Design the right half of a toy robot's torso, 200,000 a year; the left half meets it at x 0. Take x from that seam, y backward from the waist axis, z from the floor. The torso turns 13° each way on a chassis rim of radius 36.5, z 62.9 to 64.6, above a 34 mm radius neck; the rim's top rises inward at 4°. It bears 110 N down. An 11 mm arm stub enters at y 2, z 98.5, from a drum whose face is at x 35.5, and a lever turns inside x 23. A lug on the drum, 2.6 mm wide at radius 8.7 and spanning 33° over its round ends, must stop the arm 25° up and 35° down. A slider 10 by 2.3 mm runs fore and aft at z 95. The head rests at z 105.5 on a neck of radius 24.9, hooked under the roof to radius 27.3. A chest panel fills the front, with half-outline corners (x, z) (24, 72), (25, 83.5), (7.5, 99); its back edge is at y -19.3, and a 5 mm wide snap arm on each side hooks at y -16.5, z 78. A slide switch 12.7 mm wide, 6.9 high and 8 deep lies across the seam at the back, from y 30.6, with its middle at z 83.5; its lever, 4 mm wide and 3 high, points backward and moves 4 mm along x.

With the seam on the mid-plane, the shoulder bore runs along the mould's pull, so this ABS half comes from an open-and-shut mould. Walls are 1.6 mm.

At the waist the shell widens into a ring of 38.5 mm radius. Inside it a rib with the same 4° lean rests on the chassis rim, and the ring's floor passes under the rim. Closing the halves traps the rim, and no other waist bearing is needed.

The arm's stub runs in an 11.3 mm bore 12 mm long; that length steadies it against side pushes. A 2.9 mm wide arc slot round the bore takes the drum's lug and forms both stops. Two inner walls are notched to guide the slider. The roof is open for the neck, and its edge holds the head's hooks.

Three bosses with 1.8 mm pilots and locating spigots take screws from the other half. A fourth screw, behind the chest panel, passes a 3 mm ear here and keeps the front of the ring shut.

CAD program (CadQuery, mm):

```python
"""Torso right."""

import math
import cadquery as cq

WALL = 1.6
DRAFT = 1
RIB_DRAFT = 0.6
LEDGE_DRAFT = 4  # of round ledges in shells that part through their axis
SHUT_OFF = 3.5  # lean of faces along which a mould's halves shut on each other
PILOT, CLEAR = 1.8, 2.4  # holes for a screw's thread and shank
BOSS = 4.4
SEAT = 2.2  # plastic under a screw's head at a seam
SPIGOT, SPIGOT_H = 3.5, 0.7  # each post locates in the boss that faces it
LEAD_IN = 0.3
HEAD_Z = 105.5
RING_R, RING_Z, RING_TOP = 38.5, 61, 70.5
TORSO_R = (35.8, 34.1, 34.2)  # at the ring, at the chest, at the top
CHEST_Z, TORSO_TOP = 88, HEAD_Z - 0.03
NECK_R = 24.9
NECK_HOOKS = [(-30, -17.2), (10.6, 22)]  # from y to y: the helmet's hooks under the torso's ceiling
JOURNAL_R, JOURNAL_Z, WAIST_PLAY = 36.5, (62.9, 64.6), 0.35  # the chassis rim that the waist rests on
SIDE_PANEL, SIDE_PANEL_RISE = 12, 0.6
SHOULDER_Y = 2
SHOULDER_Z = 98.5
SHOULDER_SEAT_R = 11.8
STUB_D = 11
HUB_X = (23.2, 35.2)
ARM_STOP, ARM_STOPS = (8.7, 2.6, 8), (-25, 35)  # radius and width of the lug on a drum, and half the angle between the centres of its round ends; the arm's angles at its stops, raised and lowered
TORSO_POSTS = [(-13, 101.7), (26.5, 101.7), (31.5, 73)]
TIE, TIE_DECK, TIE_EAR = (-28.7, 74.6), (-25.1, 69.8), 3  # y, z of the screw behind the bezel that shuts the waist ring, and of its deck's lower edge
BEZEL = [(24, 72, 2), (25, 83.5, 2.5), (7.5, 99, 2.5)]  # x, z, corner radius of the left half
BEZEL_BACK = -19.3
CATCH_Y = (-24.3, -16.5, -14)
CATCH_Z = 78
CATCH_W = 5
SWITCH_Z, SWITCH_Y, SWITCH, SWITCH_LEVER, SWITCH_TRAVEL = 83.5, 30.5, (12.7, 6.9, 8), (4, 3, 4), 4
SWITCH_BACK = SWITCH_Y + SWITCH[2] + 0.2 + WALL
SLIDER_Z = 95
SLIDER_T = 2.3
SPINE_W = 10
GUIDE_Y = (-12, 21.3)


def tan(angle):
    return math.tan(math.radians(angle))


BOWL_R = 34
X, Z = cq.Vector(1, 0, 0), cq.Vector(0, 0, 1)


def both_sides(half):
    return [*half, *[(-c[0], *c[1:]) for c in half[::-1]]]


def post(at, way, length, d, draft=RIB_DRAFT):
    """A round peg or hole that is d across where it starts and narrows along way (widens, if the draft is negative)."""
    at = cq.Vector(at)
    if draft:
        solid = cq.Solid.makeCone(d / 2, d / 2 - length * tan(draft), length, at, way)
    else:
        solid = cq.Solid.makeCylinder(d / 2, length, at, way)
    return cq.Workplane(obj=solid)


def lead_in(at, way, d, depth=LEAD_IN):
    """The chamfer at the mouth of a hole of diameter d that runs along way."""
    return post(cq.Vector(at) - way * 0.3, way, depth + 0.4, d + 2 * depth + 0.6, 45)


def block(xs, ys, zs, way=X, draft=0):
    """A box between the given limits that narrows along way, which is X or -X."""
    length, width, height = xs[1] - xs[0], ys[1] - ys[0], zs[1] - zs[0]
    lean = 2 * length * tan(draft)
    low, high = (0, lean) if way.x > 0 else (lean, 0)
    return (
        cq.Workplane("YZ", origin=(xs[0], sum(ys) / 2, sum(zs) / 2))
        .rect(width - low, height - low)
        .workplane(offset=length)
        .rect(width - high, height - high)
        .loft(ruled=True)
    )


def rib(xs, ys, zs, lead=LEAD_IN):
    """A rib that stands out from the wall of a half shell toward its seam, with a lead-in at its tip."""
    return block(xs, ys, zs, -X, RIB_DRAFT).faces("<X").edges().chamfer(lead)


def seam_boss(y, z, length):
    """Stands on a seam at x = 0 and grows toward the wall: it takes a screw's thread."""
    return post((0, y, z), X, length, BOSS, -RIB_DRAFT)


def seam_spigot(y, z):
    return post((0.1, y, z), -X, SPIGOT_H + 0.1, SPIGOT, 5)


def left_side():
    return cq.Workplane("YZ").rect(400, 400).extrude(100)


def torso_body(inset):
    """The torso as one solid, drawn in by inset."""
    ring, low = RING_R - inset, RING_Z + inset - 5.6 * tan(LEDGE_DRAFT)
    neck, top = NECK_R + 0.15 + 0.4 * (WALL - inset), TORSO_TOP - inset
    roof = [(neck, top), (neck, top + 20), (0, top + 20)] if inset > 0 else [(NECK_R, top), (0, top)]
    body = (
        cq.Workplane("XZ")
        .polyline([
            (0, low),
            (ring - 6, low),
            (ring - 0.4, RING_Z + inset),
            (ring, RING_Z + inset + 0.4),
            (ring, RING_TOP - inset - 0.9),
            (ring - 0.7, RING_TOP - inset - 0.2),
            (TORSO_R[0] - inset, RING_TOP - inset),
        ])
        .threePointArc((TORSO_R[1] - inset, CHEST_Z), (TORSO_R[2] - inset, TORSO_TOP - inset - 0.7))
        .polyline(roof, includeCurrent=True)
        .close()
        .revolve(360, (0, 0, 0), (0, 1, 0))
    )
    w, h = SWITCH[0] / 2 + 0.2 + WALL - inset, SWITCH[1] / 2 + 0.2 + WALL - inset
    body = body.union(block((-0.5, w), (SWITCH_Y - 2, SWITCH_BACK - inset), (SWITCH_Z - h, SWITCH_Z + h), X, DRAFT))  # housing of the switch
    if inset >= 0:  # round seat of the shoulder, flat under the helmet
        seat = post((HUB_X[1] - inset, SHOULDER_Y, SHOULDER_Z), -X, 14, 2 * (SHOULDER_SEAT_R - inset), -DRAFT)
        body = body.union(seat.intersect(block((20, 40), (-20, 20), (70, TORSO_TOP - 0.45 * bool(inset) - inset + 0.05), X, RIB_DRAFT)))
    return body


def wall_core():
    """A plain round body that ends within the thickness of the torso's wall."""
    ring, chest, top = [r - WALL / 2 for r in TORSO_R]
    return (
        cq.Workplane("XZ")
        .polyline([(0, RING_TOP - 2), (ring, RING_TOP - 2), (chest, CHEST_Z), (top, TORSO_TOP), (0, TORSO_TOP)])
        .close()
        .revolve(360, (0, 0, 0), (0, 1, 0))
    )


def bezel_prism(y, depth, grow):
    """The bezel's outline, grown all round and drawn from y toward the front."""
    corners = [(0, BEZEL[0][1] - 0.3), *[c[:2] for c in both_sides(BEZEL)]]
    return (
        cq.Workplane("XZ", origin=(0, y, 0))
        .polyline(corners)
        .close()
        .offset2D(grow, "intersection")
        .extrude(depth)
        .edges("|Y")
        .filter(lambda e: e.Center().z > 80)
        .fillet(BEZEL[1][2] + grow)
        .edges("|Y")
        .filter(lambda e: e.Center().z < 75 and abs(e.Center().x) > 20)
        .fillet(BEZEL[0][2] + grow)
    )


def torso_openings():
    """Waist, chest and switch: all are open toward the seam."""
    return [
        post((0, 0, RING_Z + WALL + 0.5), -Z, WALL + 1, 2 * (BOWL_R + WAIST_PLAY), 0),
        bezel_prism(BEZEL_BACK + 0.1, 50, 0.15),
        block((-0.5, (SWITCH_LEVER[0] + SWITCH_TRAVEL + 1) / 2), (SWITCH_Y + SWITCH[2] - 1, SWITCH_BACK + 0.3), (SWITCH_Z - 2, SWITCH_Z + 2), X, SHUT_OFF),
    ]


def thrust_face(r):
    """Height of the face on which the torso rests on the chassis."""
    return JOURNAL_Z[1] + (JOURNAL_R - r) * tan(LEDGE_DRAFT)


def stop_slot(grow=0.15):
    """An arc under the shoulder axis, as wide as an arm's lug."""
    radius, width, half = ARM_STOP
    w = width / 2 + grow
    start, end = ARM_STOPS[0] - half + 270, ARM_STOPS[1] + half + 270
    middle = (start + end) / 2

    def point(r, angle, along=0):
        c, s = math.cos(math.radians(angle)), math.sin(math.radians(angle))
        return (r * c - along * s, r * s + along * c)

    return (
        cq.Workplane("YZ", origin=(HUB_X[1] - 2.6, SHOULDER_Y, SHOULDER_Z))
        .moveTo(*point(radius + w, start))
        .threePointArc(point(radius + w, middle), point(radius + w, end))
        .threePointArc(point(radius, end, w), point(radius - w, end))
        .threePointArc(point(radius - w, middle), point(radius - w, start))
        .threePointArc(point(radius, start, -w), point(radius + w, start))
        .close()
        .extrude(30)
    )


def tie_shadow(start):
    """Beyond the tie screw's boss the chest opening is clear, for the driver and for the mould"""
    return block((start, 40), (TIE[0] - 2.7, TIE[0] + 2.7), (BEZEL[0][1] - 0.4, TIE[1] + 2.7), X, -RIB_DRAFT)


def tie_boss():
    """Stands on a deck inside the front of the waist ring, and takes the screw's head"""
    y, z = TIE
    boss = cq.Workplane("YZ", origin=(0, y, z))
    for x in (0, TIE_EAR):
        grow = x * tan(RIB_DRAFT)
        r, foot = (BOSS + 0.6) / 2 + grow, z - TIE_DECK[1] - 1 + grow
        boss = (
            boss.workplane(offset=x)
            .moveTo(r, 0)
            .threePointArc((0, r), (-r, 0))
            .lineTo(-r, -foot)
            .lineTo(r, -foot)
            .close()
        )
    return boss.loft(ruled=True)


side_panel = torso_body(-SIDE_PANEL_RISE).intersect(
    block((25, 40), (-SIDE_PANEL, SIDE_PANEL + SHOULDER_Y), (RING_TOP + 0.9, TORSO_TOP - 1.5), X, 5)
)
torso = torso_body(0).union(side_panel).cut(torso_body(WALL))

# the rib that rides on the chassis rim
inner, outer = BOWL_R + WAIST_PLAY, RING_R - 1
torso = torso.union(
    cq.Workplane("XZ")
    .polyline([(inner, thrust_face(inner)), (outer, thrust_face(outer)), (outer, thrust_face(outer) + 1.7), (inner, thrust_face(inner) + 1.2)])
    .close()
    .revolve(360, (0, 0, 0), (0, 1, 0))
)
hub = post((HUB_X[0], SHOULDER_Y, SHOULDER_Z), X, HUB_X[1] - HUB_X[0] - 0.5, STUB_D + 2.8, -DRAFT)
torso = torso.union(hub.intersect(block((20, 40), (-20, 20), (70, TORSO_TOP + 0.05), X, RIB_DRAFT)))

# inside: posts, guides for the slider, key for the head, stops for the switch and the bezel, deck of the tie screw
bezel_side = (
    cq.Workplane("XZ")
    .polyline([(0, BEZEL[0][1]), (BEZEL[0][0] + 0.05, BEZEL[0][1]), (BEZEL[1][0] + 0.05, BEZEL[1][1]), (0, BEZEL[1][1])])
    .close()
    .extrude(30)
)
inside = [seam_boss(y, z, 36) for y, z in TORSO_POSTS]
inside += [block((0, 34), (y - 1, y + 1), (SLIDER_Z - 1.9, SLIDER_Z + high), -X, RIB_DRAFT) for y, high in zip(GUIDE_Y, (6.5, 4))]
inside += [rib((5.6, 20), (SWITCH_Y - 1.5, SWITCH_Y + 0.05), (SWITCH_Z - 5, SWITCH_Z + 5))]
inside += [block((BEZEL[0][0], 34), (CATCH_Y[1] - 1.8, CATCH_Y[1]), (CATCH_Z - CATCH_W / 2, CATCH_Z + CATCH_W / 2), -X, RIB_DRAFT).cut(bezel_side)]
inside += [block((23, 34), (BEZEL_BACK, BEZEL_BACK + 1.8), (BEZEL[1][1] - 1.3, BEZEL[1][1] + 1), -X, RIB_DRAFT)]
inside += [block((9, 34), (BEZEL_BACK - 0.1, GUIDE_Y[0]), (SLIDER_Z - 0.8, SLIDER_Z + 0.9), -X, RIB_DRAFT)]
inside += [block((0, 30), (-40, TIE_DECK[0]), (TIE_DECK[1] - 0.3, BEZEL[0][1] + 0.5), -X, RIB_DRAFT)]
core = wall_core()
for piece in inside:
    torso = torso.union(piece.intersect(core))
# the key for the head ends in the seat of the shoulder
torso = torso.union(rib((23.5, 34), (NECK_HOOKS[1][0] - 1.3, NECK_HOOKS[1][0] + 0.2), (TORSO_TOP - 4, TORSO_TOP - 0.9)))

for opening in torso_openings():
    torso = torso.cut(opening)
torso = torso.union(tie_boss()).cut(tie_shadow(TIE_EAR))
for y in GUIDE_Y:
    torso = torso.cut(block((-1, SPINE_W / 2 + 0.15), (y - 2, y + 2), (SLIDER_Z - 0.15, SLIDER_Z + SLIDER_T + 0.2), X, RIB_DRAFT))
    torso = torso.cut(block((-0.1, 1.2), (y - 2, y + 2), (SLIDER_Z - 0.7, SLIDER_Z + SLIDER_T + 0.7), X, 25))  # lead-in

shoulder = (HUB_X[1], SHOULDER_Y, SHOULDER_Z)
torso = (
    torso.cut(post(shoulder, -X, 13, STUB_D + 0.3))
    .cut(lead_in(shoulder, -X, STUB_D + 0.3))
    .cut(stop_slot())
    .intersect(left_side())
)

for y, z in TORSO_POSTS:
    torso = torso.union(seam_spigot(y, z)).cut(post((-1, y, z), X, 9, PILOT))
torso = torso.cut(post((-1, *TIE), X, SEAT + 2, CLEAR, 0)).cut(post((-1, *TIE), X, SPIGOT_H + 1.1, SPIGOT + 0.2, 0))

result = torso.mirror("YZ")
```
